A small quadcopter's lower body shell hangs from its frame plate at four points. Design the piece that joins them; we need 400 a year.

Datum: the axis of an M3 screw where it leaves the plate's underside. The screw comes from above, through a slot in the plate 3.4 mm wide and, in the outboard direction, 5 mm long. The plate ends within 8 mm outboard. The shell is 1 mm ABS. Its inner face stands 14.5 mm outboard of the datum at plate height and curves in to 5.4 mm outboard at 18 mm lower. Its rim is 15.5 mm above the datum and has a notch 6 mm wide and 2 mm deep, in line with the screw. Another shell closes over the rim, as near as 0.6 mm outside it.

Each point takes about 5 N in a hard landing. The place is sheltered but may get damp.

The piece must find its own place on a thin, curved wall and give an M3 screw something to hold. I print it in PA12 from powder, which follows the curve without a tool.

A flange 24 mm wide, 18 mm high and 1.5 mm thick lies along the wall with a 0.2 mm gap for glue. The bond spreads the 5 N, so the ABS needs no holes. A stem 5.8 mm wide rises from it to the rim and hooks into the 6 mm notch. That sets height and position while the glue cures. The hook ends flush with the shell's outer face, because the other shell passes 0.6 mm away.

Under the plate a block 9 mm wide and 10 mm high reaches in to the screw. Its 4 mm hole, 6 mm deep, takes a heat-set M3 insert 4 mm long, since a thread in nylon would wear with repeated removal.

The model, in build123d:

```python
"""Shell bracket. Hooked in a notch of the lower shell's rim and glued there.

The brief's datum lies at (0, 97, -11.5); y points outboard and z up.
"""

import math
from build123d import *

INSERT_D = 4
INSERT_HOLE = 6
LOWER, UPPER = -1, 1
SKIN = {LOWER: 1, UPPER: 1.15}  # a plug spreads the sheet evenly in the tool; the screws' slots in the frame plate and the glue take up its scatter
GLUE_LINE = 0.2
DRAFT = {LOWER: 2, UPPER: 3.5}
OUTSET, LAP = {LOWER: 0, UPPER: 2.2}, 4  # the upper shell's edge hangs over the lower one's rim and sheds the rain
HULL_ROWS = [
    (-122, 44, (76, 77, 72, 62, 54, 47), (76, 77, 72, 62, 54, 47)),
    (-119, 53, (88, 90, 87, 76, 66, 60), (90, 92, 89, 77, 66, 60)),
    (-111, 63, (104, 107, 107, 95, 82, 74), (106, 109, 110, 97, 82, 74)),
    (-97, 70, (120, 125, 128, 113, 94, 85), (121, 126, 132, 117, 96, 86)),
    (-81, 75, (132, 137, 144, 126, 106, 97), (136, 142, 152, 136, 110, 98)),
    (-64, 80, (133, 139, 149, 134, 117, 112), (143, 149, 159, 144, 121, 112)),
    (-52, 87, (133, 139, 152, 148, 143, 140), (146, 152, 161, 154, 145, 140)),
    (-42, 94, (133, 140, 156, 164, 167, 164), (148, 154, 164, 167, 168, 164)),
    (-26, 108, (134, 142, 164, 176, 177, 172), (150, 157, 169, 177, 177, 172)),
    (-10, 114, (134, 143, 170, 180, 178, 173), (150, 157, 171, 179, 178, 173)),
    (10, 114, (134, 143, 170, 180, 178, 173), (150, 157, 171, 179, 178, 173)),
    (33, 111, (133, 140, 161, 172, 172, 167), (145, 151, 163, 170, 169, 164)),
    (50, 102, (128, 133, 145, 153, 153, 148), (131, 136, 145, 150, 148, 143)),
    (64, 89, (115, 119, 126, 129, 127, 121), (114, 118, 123, 125, 123, 117)),  # crown
    (75, 75, (100, 103, 105, 103, 98, 92), (97, 99, 101, 100, 97, 91)),
    (82, 59, (82, 83, 81, 77, 73, 68), (80, 81, 80, 77, 73, 68)),
    (86, 41, (61, 61, 58, 53, 49, 42), (59, 59, 57, 53, 49, 42)),
]
GLUE_FLANGE = 1.5
SHELL_BOSS_AT = (55, 97)
SHELL_BOSS = (9, 10)
BRACKET_FLANGE = (24, 18)
RIM_NOTCH = (6, 2)
PLATE, FRAME_GAP = 1.5, 20
FRAME_UNDER = -FRAME_GAP / 2 - PLATE
DOWN = (Align.CENTER, Align.CENTER, Align.MAX)


def hull_row(z, half):
    """The row at any height, on a curve that rounds off the corners between the listed rows."""
    z = half * max(half * z, 0)
    flat = [(height, flank, *nose, *tail) for height, flank, nose, tail in HULL_ROWS]
    middles = [[(u + v) / 2 for u, v in zip(a, b)] for a, b in zip(flat, flat[1:])]
    knots = [flat[0], *middles[1:-1], flat[-1]]
    k = max([0] + [k for k, knot in enumerate(knots[:-1]) if knot[0] <= z])
    start, corner, end = knots[k], flat[k + 1], knots[k + 1]
    rate, bow = corner[0] - start[0], start[0] - 2 * corner[0] + end[0]
    t = (z - start[0]) / (rate + math.sqrt(rate ** 2 + bow * (z - start[0])))
    row = [(1 - t) ** 2 * a + 2 * t * (1 - t) * b + t * t * c for a, b, c in zip(start, corner, end)]
    return row[1], row[2:8], row[8:]


STEP = 0.2  # over which the skin's slope is taken


def inset(z, half, wall, growth=0):
    """How far draft and wall draw the outline in; the wall is measured square to the skin."""
    return half * z * math.tan(math.radians(DRAFT[half])) - OUTSET[half] + wall * math.hypot(1, growth / STEP)


def flank_at(z, half, wall=0):
    below, flank, above = (hull_row(z + k * STEP / 2, half)[0] for k in (-1, 0, 1))
    return flank - inset(z, half, wall, above - below)


def flank_sketch(half, wall, bottom, top, inner):
    """In y and z: from an inner face out to the inside of the flank."""
    heights = [bottom + (top - bottom) * k / 6 for k in range(7)]
    outer = [(flank_at(z, half, wall), z) for z in heights]
    with BuildSketch() as section:
        with BuildLine():
            Spline(*outer)
            Polyline(outer[-1], (inner, top), (inner, bottom), outer[0])
        make_face()
    return section.sketch


wall, (width, height), (notch, depth) = SKIN[LOWER] + GLUE_LINE, BRACKET_FLANGE, RIM_NOTCH
room, behind = (flank_sketch(LOWER, deep, FRAME_UNDER - height, FRAME_UNDER, 80) for deep in (wall, wall + GLUE_FLANGE))
inner = flank_at(FRAME_UNDER, LOWER, wall + GLUE_FLANGE)
stem, hook = flank_sketch(LOWER, wall, FRAME_UNDER, LAP - depth, inner), flank_sketch(LOWER, 0, LAP - depth, LAP, inner)
with BuildPart() as bracket:
    with BuildSketch(Plane.XY.offset(FRAME_UNDER)):
        with Locations((0, SHELL_BOSS_AT[1] + 12)):
            SlotCenterToCenter(24, SHELL_BOSS[0], rotation=90)
    extrude(amount=-SHELL_BOSS[1])
    extrude(Plane.YZ * room, amount=width, both=True, mode=Mode.INTERSECT)
    extrude(Plane.YZ * (room - behind), amount=width / 2, both=True)
    extrude(Plane.YZ * (stem + hook), amount=notch / 2 - 0.1, both=True)
    with Locations((0, SHELL_BOSS_AT[1], FRAME_UNDER)):
        Cylinder(INSERT_D / 2, INSERT_HOLE, align=DOWN, mode=Mode.SUBTRACT)

result = bracket.part
```
